Link between a model locomotive and its tender.

- Engine post: 3.2 mm diameter, vertical.
- Tender post: 2.4 mm diameter, 8.63 mm behind it on centres.
- Height: both posts stand in gaps 1.8 mm high, closed below by screwed-on plates.
- Walls: 2.8 mm ahead of the engine post's centre, and 2.4 mm behind the tender post's.
- Motion: swings 15 degrees to the engine on the tightest curve, more when the model is lifted, and tips slightly over uneven track.
- Load: 2 N pull, if one end of the train is held and the other tugged.
- No grease; it is visible from the side and should look black.
- Number needed: 10,000 a year.

Two eyes on a straight bar are all this needs. The work is in the clearances.

The holes are 0.2 mm larger than their posts, and the bar is 1.6 mm thick in a gap of 1.8 mm. That lets it swing and tip without binding, yet costs little slack between engine and tender.

The walls limit the eyes. With 0.85 mm of material round each hole they are 5.1 and 4.3 mm across, which leaves 0.25 mm to either wall, or 0.15 mm with the slack taken up.

Strength is no issue: 2 N over the two sides of an eye, 2 x 0.85 x 1.6 mm², is 0.7 MPa. Friction decides the material, so it is moulded in black acetal, which turns dry on both posts and needs no paint that could rub off. The different holes also show which end is which.

The model, in CadQuery:

```python
"""Drawbar."""

import math

import cadquery as cq

CURVE_R = 194.6
RUN_R = CURVE_R - 0.3
TENDER_ANGLE = 16.3
AXLE_PITCH = 10.2
MID_X = 1.5 * AXLE_PITCH
DRAWBAR_X = 42.5
DRAWBAR_T = 1.6
PIVOT_D = 3.2
TENDER_PIVOT_D = 2.4
TENDER_PIVOT = -19.8


def on_curve(angle, x, radius=CURVE_R):
    a = math.radians(angle)
    return cq.Vector(
        x * math.cos(a) + radius * math.sin(a),
        radius * math.cos(a) - x * math.sin(a),
    )


CURVE = cq.Vector(MID_X, -RUN_R)
DRAWBAR = CURVE + on_curve(TENDER_ANGLE, TENDER_PIVOT, RUN_R) - cq.Vector(DRAWBAR_X, 0)
DRAWBAR_L = DRAWBAR.Length

# its eyes turn on a post of each frame
drawbar = cq.Workplane("XY").box(DRAWBAR_L, 2.2, DRAWBAR_T, centered=(False, True, False))
for d, x in ((PIVOT_D, 0), (TENDER_PIVOT_D, DRAWBAR_L)):
    eye = cq.Workplane("XY").center(x, 0)
    drawbar = drawbar.union(eye.circle((d + 1.9) / 2).extrude(DRAWBAR_T))
    drawbar = drawbar.cut(eye.circle((d + 0.2) / 2).extrude(DRAWBAR_T))

result = drawbar
```
